The free end of a roller brush runs on a stub that comes away with a removable end plate. Design the stub. Measure from the plate's inner face toward the roller. The plate is 3 mm stainless with a 10.2 mm hole. The roller carries a sealed ball bearing, 12 bore and 8 wide, from 8 to 16 mm; its inner ring is 17.1 across outside, and the outer ring turns with the roller. The roller may float 1.5 mm each way. Behind the bearing the roller is hollow, 22 across, up to 24 mm. Cleaners push the plate on by hand and can't see the bearing. Over a bump this end carries 330 N. Water and detergent reach everything. 2,000 a year, two for each machine.

Cleaners have to find the bearing blind, so the stub has a tapered nose and a sliding fit: 11.96 mm in the 12 mm bore. It is turned from stainless 304. The full diameter runs from 6.5 to 19 mm, so the bearing stays supported through its whole float, and the tip at 20 mm stays clear of the roller's hollow end. A 16 mm collar fills the first 6.5 mm and stops the roller after 1.5 mm of float. Being smaller than 17.1, it touches only the standing inner ring. The other end steps down to 10 mm, goes through the plate and stands 2 mm proud for a weld; the collar's shoulder sets it square. The worst section is that 10 mm neck: 330 N at up to 13.5 mm gives 4,460 N mm over 98 mm³, about 45 MPa.

The part in build123d (millimetres):

```python
"""Idler pin.

z runs outward from the middle of the roller. The removable plate's inner face is at z = 258 (OUT), and the brief's distances run from there toward -z.
PLATE_X and PLATE_T are the inner face and thickness of the fixed side plate that the removable plate lies against.
"""

import math
from build123d import *

def outline(points, radius=0):
    """A flat shape; a third number rounds that corner differently."""
    edges, corners = [], []
    for k, point in enumerate(points):
        p, a, b = (Vector(*points[i % len(points)][:2]) for i in (k, k - 1, k + 1))
        r, u, v = point[2] if len(point) > 2 else radius, (a - p).normalized(), (b - p).normalized()
        half = math.radians(u.get_angle(v)) / 2
        corners.append((p + u * (r / math.tan(half)), p + (u + v).normalized() * (r / math.sin(half) - r), p + v * (r / math.tan(half)), r))
    for (a, m, b, r), following in zip(corners, corners[1:] + corners[:1]):
        edges += [Edge.make_three_point_arc(a, m, b)] if r else []
        edges += [Edge.make_line(b, following[0])] if (b - following[0]).length > 1e-6 else []
    face = Face(Wire(edges))
    return face if face.normal_at().Z > 0 else -face


def spun(profile, mode=Mode.ADD):
    """Revolves a profile (radius, z) about z."""
    with BuildSketch(Plane.XZ, mode=Mode.PRIVATE) as sketch:
        add(outline(profile))
    revolve(sketch.sketch, Axis.Z, mode=mode)


PLATE_X = 253
PLATE_T = 5
ROLLER_L = 500
OUT = PLATE_X + PLATE_T
END_FLOAT = 1.5
IDLER_PROFILE = [(0, 238), (5, 238), (5.98, 239), (5.98, ROLLER_L / 2 + END_FLOAT), (8, ROLLER_L / 2 + END_FLOAT), (8, OUT), (5, OUT),
                 (5, OUT + 4.5), (4.5, OUT + 5), (0, OUT + 5)]

with BuildPart() as pin:
    spun(IDLER_PROFILE)

result = pin.part
```
